A pipette's removable lower module is held in its handle by this part, at any angle of rotation. Depths are below the frame's socket face: the part is clamped between that face and the handle's floor at 1.5, by 2.2 mm screws 8.5 mm to each side, and passes the floor's 14.4 mm opening, into which 3.8 mm wide tabs reach on the screw line to 6 mm from the axis; the module's 11.4 mm shaft has a groove 9.6 mm across, whose upper face, at 78° to the axis, crosses a diameter of 10.2 mm at 13. Springs push the module out with up to 8 N, and ejecting a stuck tip with up to 90 N, while a ring with a 15 mm bore surrounds this depth; with the ring drawn away, a hand pull of 30 to 60 N must free the module, without play in use, on 20,000 pipettes a year.

Four fingers on a 1.5 mm flange snap into the round groove, so the angle does not matter. Acetal is springy enough for repeated use. The slots between the fingers are 4.2 mm wide and clear the floor's tabs.

The barbs' holding faces match the groove's 78°. That leaves a wedge of 12°, about the angle of friction, so 8 N does not spread the fingers. They are moulded 0.3 mm too narrow a side, and this preload draws the module up against its socket.

To let go, each finger bends 0.9 mm in all, over 11.5 mm: 1.5 × 1.62 × 0.9 / 11.5² = 1.7% strain, as its curved section is 1.62 mm deep. The pull should be about 45 N, to be tested.

Inside the ring a finger has only 0.3 mm to move and needs 0.6 mm, so it stays locked. Then 90 N is shared by about 24 mm² in tension, some 3.8 MPa. Sloping lower faces let the module snap in.

The part in build123d (millimetres):

```python
"""Module latch. Heights run upwards from the end of the pipette's tip; the frame's socket face is at z = 168."""

import math
from build123d import *

DRAFT = 0.6
PLAY = 0.2
CLEAR_D = 2.4
BOSS_D = 4.6
SHOULDER_R = 5.7
SOCKET_Z = 168
LATCH_END = 153
BARB_Z = 155
BARB_R = 4.8
BARB_ANGLE = 78
LATCH_T = 1.5
LATCH_R = 7
LATCH_SLOT = 4.2
GRIP_SCREWS = [(-8.5, 0), (8.5, 0)]
FLOOR_Z = SOCKET_Z - LATCH_T


def turned(*profile):
    with BuildPart() as part:
        with BuildSketch(Plane.XZ):
            Polygon(*profile, align=None)
        revolve(axis=Axis.Z)
    return part.part


def on_ramp(r, spread=0):
    """A point of the barbs' holding face, with the latch's fingers spread by so much."""
    return r, BARB_Z + (r - BARB_R - spread) / math.tan(math.radians(BARB_ANGLE))


LATCH_BORE = [(BARB_R, BARB_Z), on_ramp(SHOULDER_R + 0.1), (SHOULDER_R + 0.21, SOCKET_Z)]

# Four fingers, drawn unspread; their barbs are too steep to slip under the springs' 8 N; unlocked, they should let go at about 45 N
with BuildPart() as latch:
    add(turned((0, LATCH_END), (LATCH_R - 0.12, LATCH_END), (LATCH_R, FLOOR_Z), (0, FLOOR_Z)))
    with BuildSketch(Plane.XY.offset(FLOOR_Z)):
        Rectangle(LATCH_SLOT, 20)
        Rectangle(20, LATCH_SLOT)
    extrude(amount=LATCH_END - FLOOR_Z, taper=-DRAFT, mode=Mode.SUBTRACT)
    with BuildSketch(Plane.XY.offset(FLOOR_Z)):
        Circle(LATCH_R + PLAY)
        SlotCenterToCenter(2 * GRIP_SCREWS[1][0], BOSS_D + 1)
        with Locations(*GRIP_SCREWS):
            Circle(CLEAR_D / 2, mode=Mode.SUBTRACT)
    extrude(amount=LATCH_T)
    add(turned((0, LATCH_END), (SHOULDER_R + 0.1, LATCH_END), (BARB_R, BARB_Z - 0.3), *LATCH_BORE, (0, SOCKET_Z)), mode=Mode.SUBTRACT)

result = latch.part
```
